Along the front beam of a patio canopy we need one member that carries the rafters' high ends and keeps rain off them. 1,500 a year.

Datum: top edge of the beam's rear face; distances run back and down.

- Beam: 110 mm deep, 3 mm wall. The posts under it, 110 mm wide with a 2.5 mm wall, stand 2.5 mm further forward, at both ends of the 5,060 mm width.
- Six rafters, 60 mm wide, at 1,000 mm centres, falling backwards at 8.9°. Their undersides lie 0.5 above a line 5.5 back, 138.7 down, and their square ends stop 3 short of it. Each end has a slot 27 deep and 7 high, whose roof lies 87 above that line; two screws go down 16 mm from it, 12.5 either side of the rafter's middle. From that line, sizes run along the slope and square to it.
- Trims click in between the rafters by two legs, 81.9 mm overall, 23 mm deep, with 0.65 mm barbs.
- A rubber flap with a barbed foot (neck 4.8, barb 6) enters from behind, 28 back and 6 down.
- End plates: screws 4.7 back, 13.7 and 68.7 down.

Each rafter end brings up to 0.75 kN, down or up. Our powder oven takes 4 m.

Ledges, hood, flap groove and screw ports all run the full width, so one open extrusion in 6063-T6 can hold them. It is sawn to 5,060 mm, drilled in a jig and spray painted, being too long for the oven.

A 3 mm web lies against the beam. Two 4.5 mm ledges tilt at 8.9°: the upper enters the rafters' slots and the lower lies under them. The upper one reaches 43 mm from the web. With 0.75 kN at its tip, spread at 45° over 146 mm, the root sees 32 Nm / 493 mm³ = 65 MPa. Shallow grooves in the ledges catch the trims' barbs.

The web has two rows of eleven screws into the beam, 58 mm apart, to resist the ledges' tipping. Below the beam a 2.5 mm rib fills the step to the posts and takes two screws into each. At the top a hood reaches back and ends in a T-groove for the flap. Two open ports take the end-plate screws.

The model, in OpenSCAD:

```openscad
// Wall profile. The origin is the line under the rafters' high ends, 5.5 behind and 138.7 below the beam's top rear edge; x runs forward, z up.

$fn = 96;

WIDTH = 5060;
DEPTH = 2960;
HEIGHT = 2720;
POST = 110;
POST_WALL = 2.5;
POST_Y = (WIDTH - POST) / 2;
PILOT = 3.3;
FRAME_CLEAR = 6.5;
// extruded screw ports
PORT_R = 3.7;
PORT_SLIT = 2.2;
PORT_IN = 1.7;
SCREW_PITCH = 500;
FIT = 0.3;
PLANK = 149;
TONGUE = 22;
CAP_T = 1.5;
CAP = TONGUE + CAP_T;
REAR_ROWS = 14;
REAR_H = REAR_ROWS * PLANK + CAP;
EAVE = REAR_H + 6.5;  // top of the posts at the rafters' low ends
SLOPE = 8.9;
BAYS = 5;
BAY = 1000;
COS = cos(SLOPE);
SIN = sin(SLOPE);
TAN = tan(SLOPE);
RAFTER = 2988;
RAFTER_H = 90;
DECK = 3;
RAFTER_SCREW_S = 16;
RAFTER_SCREW_Y = 12.5;
GROOVE = [12, 4];
GROOVE_ROOM = [8.4, 2.2];
GROOVE_MOUTH = 4.4;
LEDGE = 27;
LEDGE_T = 4.5;
LEDGE_TOP = RAFTER_H - DECK;
TRIM_LEG = 23;
TRIM_BARB = 0.65;
TRIM_GROOVE = 5;
FLOOR = 3;
WEB = 3;
HOOD = 28;
WEB_X = DEPTH - POST_WALL - RAFTER * COS;
HOOD_Z = HEIGHT - EAVE - FLOOR - RAFTER * SIN;
FLAP_AT = [WEB_X - HOOD, HOOD_Z - GROOVE[0] / 2];
FRAME_SCREW_Z = [108, 50];
FRAME_SCREW_END = 100;
// under the tube, a rib is screwed to the front posts
TIE_H = 24;
TIE_SCREW_Z = 15;
TIE_SCREW_Y = [18, 40];
EPS = 0.01;

// Even steps from start to end, no further apart than the screw pitch.
function spread(start, end) =
    let (steps = ceil((end - start) / SCREW_PITCH))
    [for (i = [0 : steps]) start + (end - start) * i / steps];

WALL_PORTS = [for (z = [125, 70]) [WEB_X - WEB - PORT_IN, z]];
FRAME_SCREWS = concat(
    [for (z = FRAME_SCREW_Z, y = spread(FRAME_SCREW_END - WIDTH / 2, WIDTH / 2 - FRAME_SCREW_END)) [y, z]],
    [for (side = [-1, 1], y = TIE_SCREW_Y) [side * (POST_Y - y), TIE_SCREW_Z]]
);
RAFTER_SCREWS = [for (i = [0 : BAYS], side = [-1, 1])
    [-RAFTER_SCREW_S, (i - BAYS / 2) * BAY + side * RAFTER_SCREW_Y]];

// A wall of the section, from corner to corner.
module bar(x0, z0, x1, z1) {
    polygon([[x0, z0], [x1, z0], [x1, z1], [x0, z1]]);
}

module screw_ports(ports) {
    for (p = ports)
        translate(p)
            difference() {
                circle(r = PORT_R);
                circle(d = PILOT);
                bar(-PORT_R - FIT, -PORT_SLIT / 2, 0, PORT_SLIT / 2);
            }
}

// A T-slot whose mouth lies at this point and looks along -x.
module seal_groove(x, z) {
    difference() {
        bar(x, z - GROOVE[0] / 2, x + GROOVE[1], z + GROOVE[0] / 2);
        bar(x + GROOVE[1] - GROOVE_ROOM[1], z - GROOVE_ROOM[0] / 2,
            x + GROOVE[1] + EPS, z + GROOVE_ROOM[0] / 2);
        bar(x - EPS, z - GROOVE_MOUTH / 2, x + GROOVE[1] + EPS, z + GROOVE_MOUTH / 2);
    }
}

// The two ledges that carry a rafter's end, with the grooves that the trims click into.
module ledges(lower_root, upper_root) {
    rotate(SLOPE)
        difference() {
            union() {
                bar(-LEDGE, -LEDGE_T, lower_root, 0);
                bar(-LEDGE, LEDGE_TOP - LEDGE_T, upper_root, LEDGE_TOP);
            }
            for (n = [0, LEDGE_TOP - LEDGE_T])
                bar(TRIM_LEG - TRIM_GROOVE - LEDGE, n - TRIM_BARB, TRIM_LEG + FIT - LEDGE, n + TRIM_BARB);
        }
}

module section() {
    bar(WEB_X - WEB, -LEDGE_T, WEB_X, HOOD_Z);
    bar(WEB_X, -LEDGE_T, WEB_X + POST_WALL, TIE_H);
    bar(FLAP_AT[0] + GROOVE[1], HOOD_Z - WEB, WEB_X, HOOD_Z);
    bar(FLAP_AT[0] + GROOVE[1], HOOD_Z - GROOVE[0], FLAP_AT[0] + GROOVE[1] + WEB, HOOD_Z);
    ledges((WEB_X - WEB / 2) / COS, (WEB_X - WEB / 2) / COS + LEDGE_TOP * TAN);
    seal_groove(FLAP_AT[0], FLAP_AT[1]);
    screw_ports(WALL_PORTS);
}

module frame_holes() {
    for (p = FRAME_SCREWS)
        translate([WEB_X - WEB - EPS, p[0], p[1]])
            rotate([0, 90, 0])
                cylinder(d = FRAME_CLEAR, h = 9 + EPS);
}

module rafter_holes() {
    rotate([0, -SLOPE, 0])
        for (p = RAFTER_SCREWS)
            translate([p[0], p[1], RAFTER_H - 9])
                cylinder(d = PILOT, h = 9);
}

difference() {
    rotate([90, 0, 0])
        linear_extrude(WIDTH, center = true)
            section();
    frame_holes();
    rafter_holes();
}
```
